- Hollow trunnion on a robot's forearm. The wrist swings on its outside, and a gear shaft spins inside it.
- Datum: pitch axis, z outward from the forearm's middle.
- Forearm: bore 42, outer face at z 44, four M5 threads at (±23.6, ±11).
- Wrist bearing: 65 x 85 x 10, z 59 to 69, pressed on.
- Lip seal for a 70 mm shaft, z 51 to 58. It already sits in the wrist when the trunnion is pushed in, so its lip must not be cut.
- The trunnion goes in from outside the wrist, inner end first. Everything up to z 51 has to pass a 72 mm hole.
- Gear shaft: two bearings of 15 x 28 x 7 at z 32–39 and 63–70, with 0.1 of end float. A spacer 18 across and 24 long lies between them.
- Radial load up to 3 kN; the wrist swings at 180°/s, the shaft turns at 2,600 rpm.
- Grease inside, splashes outside. Yearly need: 800.

Three fits share one axis here: the forearm's bore, the wrist bearing and the seal. Turning them on one piece keeps them true to each other.

A 41.96 spigot centres the sleeve in the forearm, and a shoulder at z 44 seats on its face. From there a 20° cone widens from 66.4 to 70, so the seal's lip is stretched open gently as the sleeve goes in. The 70 mm track also forms the shoulder for the wrist bearing, whose 65.01 seat grips the inner ring.

C45 is chosen because the track can be induction-hardened against wear. Track and bearing seat are then plunge-ground.

Inside, two 28.01 seats let the small bearings slide. The wall between them is bored to 24, which clears the 18 mm spacer. The four M5 heads are sunk from the outer end in 9 mm counterbores, clear of the gear beyond.

The part in CadQuery (millimetres):

```python
"""Bearing sleeve."""

import cadquery as cq

CLEAR = {3: 3.4, 4: 4.5, 5: 5.5, 6: 6.6, 8: 9, 10: 11, 12: 13.5, 20: 22}
COUNTERBORE = {5: 9, 6: 11, 8: 14.5, 10: 18, 12: 20}
PLAY = 0.04
SLIDE = 0.01


def corners(x, y):
    return [(x, y), (-x, y), (-x, -y), (x, -y)]


HEAD_HALF = 44
SLEEVE_D = 65
SLEEVE_PILOT = 42
BOLT_SIZE, BOLT_GRIP, SLEEVE_BOLTS = 5, 17, corners(23.6, 11)
SEAL_TRACK = 70
SUPPORT_Z = 59
SLEEVE_FOOT, SLEEVE_TOP = [(41, 32), (SLEEVE_PILOT - PLAY, 32.5)], (64, 70)
SLEEVE_OUT = [*SLEEVE_FOOT, (SLEEVE_PILOT - PLAY, HEAD_HALF), (66.4, HEAD_HALF), (SEAL_TRACK, 49),  # a cone of 20 degrees opens the seal's lip, DIN 3760
              (SEAL_TRACK, SUPPORT_Z), (SLEEVE_D + 0.01, SUPPORT_Z), (SLEEVE_D + 0.01, 69), SLEEVE_TOP]
SLEEVE_IN = [(29, 32), (28 + SLIDE, 32.5), (28 + SLIDE, 39), (24, 39), (24, 62.9), (28 + SLIDE, 62.9), (28 + SLIDE, 69.5), (29, 70)]  # 0.1 of end float between the outer rings


def turn_diameters(outside, inside):
    """A turned blank from its outside and its bore, each a list of (diameter, z)."""
    profile = [(d / 2, z) for d, z in (*outside, *inside[::-1])]
    return cq.Workplane("XZ").polyline(profile).close().revolve(360, (0, 0, 0), (0, 1, 0))


sleeve = (
    turn_diameters(SLEEVE_OUT, SLEEVE_IN)
    .faces(">Z")
    .workplane(origin=(0, 0, 0))
    .pushPoints(SLEEVE_BOLTS)
    .cboreHole(CLEAR[BOLT_SIZE], COUNTERBORE[BOLT_SIZE], SLEEVE_TOP[1] - HEAD_HALF - BOLT_GRIP)
)

result = sleeve
```
